Beginners fly this 80 g toy quadcopter into walls, so each rotor needs a light shield on its outward side, over at least 50 degrees each way and within 70 mm of the rotor axis. It lands on three bosses at radius 7.7 mm, one straight outboard with a bore for a 1.4 mm screw and two at ±103 degrees with 1.7 mm holes; heights are taken from their tops. The body's top is at +0.7 mm, open round the rotor axis to radius 8.5 mm and widened by rounds of 3.35 mm over the bosses; from 4.4 mm inboard of the axis its motor tower rises to +6.9. A bearing column of radius 5.4 mm rises to +4.5, and the blades sweep out to radius 52.5 mm, their undersides at +8.8 near radius 17 and +11.8 at the tip; owners replace the shield themselves, and 200,000 are made a year.

It has to bend in a knock and spring back, at very little weight: that suits polypropylene, moulded in one piece.

A bow at radius 62 mm meets the wall, about 11 mm outside the blade tips, and spans 55.8 degrees each way. It is 3.3 mm thick in the middle and tapers to 2.4 mm at the ends, where it carries least. Three spokes, 50 degrees apart, run under the blades and turn up to it. They are 2.8 mm rods hollowed from below, which saves mass and keeps the wall even.

The root is an arc-shaped shoe round the bearing column. Three 2.8 mm collars reach through the body's opening to the bosses. Two 1.5 mm pegs stop it turning, so one screw is enough.

The price of slender spokes is stiffness. They clear the tips by 2.7 mm, and I estimate that 1 N on the bow uses that up. A hard knock will touch the blades.

The part in FreeCAD (millimetres):

```python
"""Guard. The rotor axis is z, x points outboard, and the bosses' tops lie at z = 47.8."""

import math
import FreeCAD as App
import Part
from FreeCAD import Vector

DRAFT = 0.6
LEAD_IN = 0.3
CLEARANCE = 1.6
COUNTERBORE = 2.9
PIN_D = 1.5
EYE_R, EYE_ANGLE, COLUMN_TOP = 7.7, 103, 47.8
GUARD_R, GUARD_Z, GUARD_ANGLE, GUARD_D, GUARD_END_D = 62, 66.4, 55.8, 3.3, 2.4
SPOKE_ANGLE, SPOKE_D, SPOKE_SLOT, SPOKE_BEND = 50, 2.8, 1.1, 7
SPOKE = ((6.6, 50.6), (57.8, 56), (61.2, GUARD_Z))  # r and z of the root, the knee and the top
SHOE_IN, SHOE_OUT, SHOE_BOTTOM, SHOE_TOP, EYE_D, COLLAR_D, PEG_L = 5.8, 8, 48.9, 52.4, 4.3, 2.8, 3
ORIGIN, Z = Vector(0, 0, 0), Vector(0, 0, 1)


def post(d, z0, z1, draft=DRAFT):
    """A round boss or core pin that is d across at z1 and widens toward z0."""
    height = abs(z1 - z0)
    grow = height * math.tan(math.radians(draft))
    base, direction = Vector(0, 0, z0), Vector(0, 0, z1 - z0)
    if draft:
        return Part.makeCone(d / 2 + grow, d / 2, height, base, direction)
    return Part.makeCylinder(d / 2, height, base, direction)


def turned(*points, angle=360):
    """A solid of revolution about z, from its corners (r, z)."""
    corners = [Vector(r, 0, z) for r, z in points]
    return Part.Face(Part.makePolygon(corners + corners[:1])).revolve(ORIGIN, Z, angle)


def eyes():
    """The places of the eyes, each turned so that its seam lies within the shoe."""
    return [App.Placement(App.Rotation(Z, a).multVec(Vector(EYE_R, 0, 0)), App.Rotation(Z, seam))
            for a, seam in ((0, 120), (EYE_ANGLE, -17), (-EYE_ANGLE, 17))]


def placed(shape, places):
    return [shape.transformed(place.toMatrix()) for place in places]


def channel(d, slot):
    """A round rod's section, cored out from below to an even wall; the origin is its middle."""
    lip = -math.sqrt(d * d - slot * slot) / 2
    floor = slot / 2 + lip * math.tan(math.radians(3))
    left, right = Vector(-slot / 2, lip, 0), Vector(slot / 2, lip, 0)
    floor_left, floor_right = Vector(-floor, 0, 0), Vector(floor, 0, 0)
    return Part.Wire([
        Part.Arc(left, Vector(0, d / 2, 0), right).toShape(),
        Part.LineSegment(right, floor_right).toShape(),
        Part.Arc(floor_right, Vector(0, 0.9 * floor, 0), floor_left).toShape(),
        Part.LineSegment(floor_left, left).toShape(),
    ])


def spoke_line():
    root, knee, top = [Vector(r, 0, z) for r, z in SPOKE]
    inward = (root - knee).normalize()
    upward = (top - knee).normalize()
    half = inward.getAngle(upward) / 2
    reach = SPOKE_BEND / math.tan(half)
    start, end = knee + inward * reach, knee + upward * reach
    middle = knee + (inward + upward).normalize() * (SPOKE_BEND / math.sin(half) - SPOKE_BEND)
    return Part.Wire([
        Part.LineSegment(root, start).toShape(),
        Part.Arc(start, middle, end).toShape(),
        Part.LineSegment(end, top).toShape(),
    ])


def spoke():
    root, knee = [Vector(r, 0, z) for r, z in SPOKE[:2]]
    along = (knee - root).normalize()
    across = Vector(0, 1, 0)
    start = App.Placement(root, App.Rotation(across, along.cross(across), along, "ZXY"))
    section = channel(SPOKE_D, SPOKE_SLOT).transformed(start.toMatrix())
    return spoke_line().makePipeShell([section], True, False)


def guard_arc():
    sections = []
    for k in range(-6, 7):
        radius = (GUARD_D - (GUARD_D - GUARD_END_D) * (k / 6) ** 2) / 2
        circle = Part.makeCircle(radius, Vector(GUARD_R, 0, GUARD_Z), Vector(0, 1, 0))
        sections.append(Part.Wire([circle.rotated(ORIGIN, Z, GUARD_ANGLE * k / 6)]))
    arc = Part.makeLoft(sections, True, False, False, 8)
    ends = sorted(arc.Faces, key=lambda face: face.Area)[:2]
    return arc.makeFillet(0.9, [edge for end in ends for edge in end.Edges])


shoe = turned((SHOE_IN, SHOE_BOTTOM), (SHOE_OUT, SHOE_BOTTOM), (SHOE_OUT - 0.06, SHOE_TOP), (SHOE_IN + 0.06, SHOE_TOP), angle=2 * EYE_ANGLE)
shoe = shoe.rotated(ORIGIN, Z, -EYE_ANGLE)
shoe = shoe.makeFillet(0.5, [e for e in shoe.Edges if isinstance(e.Curve, Part.Circle) and e.CenterOfMass.z > SHOE_TOP - 0.01])

eye = turned((0, SHOE_BOTTOM), (EYE_D / 2, SHOE_BOTTOM), (EYE_D / 2 - 0.04, SHOE_TOP - 0.1), (EYE_D / 2 - 0.3, SHOE_TOP + 0.15), (0, SHOE_TOP + 0.15))
peg = turned((0, COLUMN_TOP), (PIN_D / 2, COLUMN_TOP), (PIN_D / 2, COLUMN_TOP - PEG_L + LEAD_IN), (PIN_D / 2 - LEAD_IN, COLUMN_TOP - PEG_L), (0, COLUMN_TOP - PEG_L))

guard = shoe
for group in (
    placed(eye, eyes()),
    [spoke().rotated(ORIGIN, Z, a) for a in (-SPOKE_ANGLE, 0, SPOKE_ANGLE)],
    [guard_arc()],
    placed(post(COLLAR_D, SHOE_BOTTOM, COLUMN_TOP), eyes()),
    placed(peg, eyes()[1:]),
):
    guard = guard.multiFuse(group).removeSplitter()

cores = placed(post(COLLAR_D - 0.3, SHOE_TOP + 1, SHOE_BOTTOM + 1, 1), eyes()[1:])
cores += placed(post(COUNTERBORE - 0.1, SHOE_TOP + 1, SHOE_BOTTOM + 1), eyes()[:1])
cores += placed(post(CLEARANCE - 0.1, COLUMN_TOP - 1, SHOE_TOP, 0), eyes()[:1])
for core in cores:
    guard = guard.cut(core)

result = guard.removeSplitter()
Part.show(result)
```
